This piece joins the lift carriage to its guide rollers, one on each side. Datum: the back of the carriage's side channel, at its top face; y points outward to the guide bar.

The channel offers a flat flange from y = 0 to 55. Under your outer end hangs a roller plate, 160 mm wide and 12 mm thick, with its outer face at y = 235; its two rollers run 70 mm below your underside. On top stands a lug for a third roller, at y = 214, its axle 35 mm above your upper face. The guide bar's face is at y = 240 and must stay clear. All joints may be permanent.

The rollers only steady the carriage: up to 1 kN along it at the lower pair, or 1 kN inward at the upper one. Sixty a year, in a dusty hall.

A flat plate is enough, because the chains carry the weight and only side forces pass here. It is laser cut from 12 mm S235, 160 × 235 mm, with no holes. The width matches the roller plate, so that one is welded along its whole edge. The length runs from the channel's back to the roller plate's outer face and leaves 5 mm to the guide bar. The inner 55 mm lies on the channel's flange, for weld on three sides.

Force along the carriage acts about 76 mm below the plate's middle and twists it with 76 Nm: 76,000 × 12 / 92,200 = 10 MPa. Force at the upper roller bends it with 1 kN × 41 mm, or 11 MPa. Both are low. It is painted with the carriage after welding.

CAD program (build123d, mm):

```python
"""Outrigger. The origin is the middle of its underside, 117.5 mm outward from the channel's back; y points outward and z up."""

from build123d import *

CHANNEL_160 = {"type": "channel", "w": 160, "h": 65, "wall": 8}
TOWER_Y = 1500
TIE_Y = TOWER_Y - CHANNEL_160["h"]
LIFT_GUIDE = {"type": "rect", "w": 40, "h": 40}
CARRIAGE_Y = 1155
OUTRIGGER_W = 160
OUTRIGGER_T = 12
OUTRIGGER_Y = TIE_Y - LIFT_GUIDE["h"] - 5


def plate(w, h, t, r=0, centre=(0, 0)):
    with BuildSketch() as sketch:
        with Locations(centre):
            RectangleRounded(w, h, r) if r else Rectangle(w, h)
    extrude(sketch.sketch, t)


with BuildPart() as piece:
    plate(OUTRIGGER_W, OUTRIGGER_Y - CARRIAGE_Y, OUTRIGGER_T)

result = piece.part
```
